One of these lies on each end of a servo motor's stator stack, to keep the coils off the steel while they are wound and afterwards. That makes 100,000 a year.

Datum: the stack's end face and axis.
- Stack: bore 30; twelve teeth 4.2 wide, from 15° every 30°; slots from 16 to 24.2 out along the tooth, with 1.6 mouths; a 1.6 hole behind each tooth at radius 25.8.
- Slot paper stands 1.2 out of the stack.
- Coils: 56 turns of 0.5 wire on each tooth, standing up to 4.7 high.
- Terminal pins, 1 mm across the crests of their knurled feet, at the rear end only: two per tooth, 25.2 out along it and 2.3 either side, starting at height 1.8. Each wire end goes twice round its pin.
- Circuit board, also at the rear: its underside at height 5.2.
- Housing bore round it: 54 at the front end, 55 at the rear. The rotor inside is 29.1 across.
- Epoxy resin, poured in at both ends once the board is soldered. It fills the room round coils, pins and board out to the housing, and insulates the pins from it where the piece is open.

The winding reaches about 112 °C at 220 V. The material must not feed a fire.

This piece insulates, guides wire and carries a board, so it is moulded in flame-retardant PBT with 30 % glass, which stays stiff at winding temperature.

A 1.2 base repeats the slots' outline and ends level with the slot paper. Four tapered pegs, 2 long, drop into the stack's holes and hold it until the coils do. Toward the bore, a cheek on each tooth rises 2.2 above the base and keeps the wire out of the rotor's way. The inner edge stays 15.1 from the axis, 0.55 clear of the rotor.

The outer wall, from 24.2 out along each tooth to radius 26.6, rises to 5.2 and carries the board. At each tooth it is notched 8 wide and 1.2 deep, room for two turns of wire under the board. The pin holes are 0.9, so the pins press in, and only the knurl's crests bite. A smooth 1 mm pin would stretch the hole by 11 % and split the wall.

The rim has a flat 0.6 deep for the gate, so that the cut stub stays inside the rim's circle and clear of the housing.

CAD program (CadQuery, mm):

```python
"""End insulator."""

from math import cos, radians, sin, tan
import cadquery as cq

SLOTS = 12
TOOTH_ANGLE = 180 / SLOTS
STATOR_BORE = 30
TOOTH_W, SHOE_BACK, YOKE_FACE, SLOT_MOUTH, SLOT_R = 4.2, 16, 24.2, 1.6, 0.5
PEG_D = 1.3
PEG_L = 2
PEG_CIRCLE_R = 25.8
INSULATOR_D, INSULATOR_T, INSULATOR_H, INSULATOR_NOSE, CHEEK_H = 53.2, 1.2, 5.2, 15.1, 2.2
GATE_FLAT = INSULATOR_D / 2 - 0.6  # the gate's stub, 0.5 high at most, stays inside the rim's circle and clear of the housing's bore
PIN_D = 1
PIN_DEPTH = 2.2
PIN_FIT = 0.1
PIN_U = 25.2
PIN_V = 2.3
WRAP_ROOM, WRAP_NOTCH_W = 1.2, 8  # under the board, for the wire's turns round the pins
PIN_FLOOR = INSULATOR_H - WRAP_ROOM


def slope(angle):
    return tan(radians(angle))


def polar(r, angle):
    return r * cos(radians(angle)), r * sin(radians(angle))


def on_tooth(u, v, angle=-TOOTH_ANGLE):
    """A point u along a tooth and v across it."""
    c, s = polar(1, angle)
    return u * c - v * s, u * s + v * c


def slot_middle(u):
    """How far the middle of the slot lies from a tooth's middle."""
    return u * slope(TOOTH_ANGLE)


def both_halves(half):
    return half + [(x, -y) for x, y in half[::-1] if abs(y) > 1e-6]


SHOE_TIP = slot_middle(SHOE_BACK) - SLOT_MOUTH / 2 / cos(radians(TOOTH_ANGLE))
SLOT_WALL = [on_tooth(SHOE_BACK, TOOTH_W / 2), on_tooth(YOKE_FACE, TOOTH_W / 2), (YOKE_FACE / cos(radians(TOOTH_ANGLE)), 0)]
SLOT = both_halves([(STATOR_BORE / 2 - 1, -SLOT_MOUTH / 2), on_tooth(SHOE_BACK, SHOE_TIP), *SLOT_WALL])
TOOTH_TURNS = [TOOTH_ANGLE * (1 + 2 * k) for k in range(SLOTS)]
PEG_HOLES = [polar(PEG_CIRCLE_R, turn) for turn in TOOTH_TURNS]  # one behind every tooth, so that all carry the flux alike
PEGS = PEG_HOLES[1::3]
PINS = [on_tooth(PIN_U, v, turn) for turn in TOOTH_TURNS for v in (-PIN_V, PIN_V)]  # start and end of each coil


def slots():
    # all corners are rounded but those of the mouth
    one = (
        cq.Workplane("XY")
        .polyline(SLOT)
        .close()
        .extrude(INSULATOR_T)
        .edges("|Z")
        .filter(lambda e: abs(abs(e.Center().y) - SLOT_MOUTH / 2) > 0.01)
        .fillet(SLOT_R)
        .val()
    )
    return cq.Workplane("XY").polarArray(0, 0, 360, SLOTS).eachpoint(lambda loc: one.moved(loc))


def between_teeth(apothem):
    """The diameter over corners of a twelve-sided outline with a flat across each tooth."""
    return 2 * apothem / cos(radians(TOOTH_ANGLE))


def insulator_envelope():
    """The end insulator with a full round rim, which takes in the gate's stub."""
    wall = INSULATOR_H - INSULATOR_T
    base = (
        cq.Workplane("XY")
        .circle(INSULATOR_D / 2)
        .polygon(SLOTS, between_teeth(INSULATOR_NOSE))
        .extrude(INSULATOR_T)
        .cut(slots())
    )
    # outer wall, which carries the pins and the board
    room = (
        cq.Workplane("XY", origin=(0, 0, INSULATOR_H))
        .polygon(SLOTS, between_teeth(YOKE_FACE + wall * slope(1)))
        .extrude(-wall, taper=1)
    )
    rim = cq.Workplane(
        obj=cq.Solid.makeCone(INSULATOR_D / 2, INSULATOR_D / 2 - wall * slope(1), wall, cq.Vector(0, 0, INSULATOR_T))
    ).cut(room)
    # a cheek on each tooth keeps the wire out of the bore
    cheeks = (
        cq.Workplane("XY", origin=(0, 0, INSULATOR_T))
        .polarArray((INSULATOR_NOSE + SHOE_BACK) / 2, TOOTH_ANGLE, 360, SLOTS)
        .rect(SHOE_BACK - INSULATOR_NOSE, 2 * SHOE_TIP - 0.8)
        .extrude(CHEEK_H, taper=1)
    )
    peg = cq.Solid.makeCone(PEG_D / 2 - 0.05, PEG_D / 2, PEG_L, cq.Vector(0, 0, -PEG_L))
    pegs = cq.Workplane("XY").pushPoints(PEGS).eachpoint(lambda loc: peg.moved(loc))
    notches = (
        cq.Workplane("XY", origin=(0, 0, PIN_FLOOR))
        .polarArray(PIN_U, TOOTH_ANGLE, 360, SLOTS)
        .rect(4, WRAP_NOTCH_W)
        .extrude(WRAP_ROOM)
    )
    pin_holes = (
        cq.Workplane("XY", origin=(0, 0, PIN_FLOOR))
        .pushPoints(PINS)
        .circle((PIN_D - PIN_FIT) / 2)
        .extrude(-PIN_DEPTH)
    )
    return base.union(rim).union(cheeks).union(pegs).cut(notches).cut(pin_holes)


# drafted flat for the gate
gate = (
    cq.Workplane("XZ")
    .polyline([
        (GATE_FLAT + slope(0.5), -1),
        (GATE_FLAT + 5, -1),
        (GATE_FLAT + 5, INSULATOR_H + 1),
        (GATE_FLAT - (INSULATOR_H + 1) * slope(0.5), INSULATOR_H + 1),
    ])
    .close()
    .extrude(INSULATOR_D / 2, both=True)
)

result = insulator_envelope().cut(gate)
```
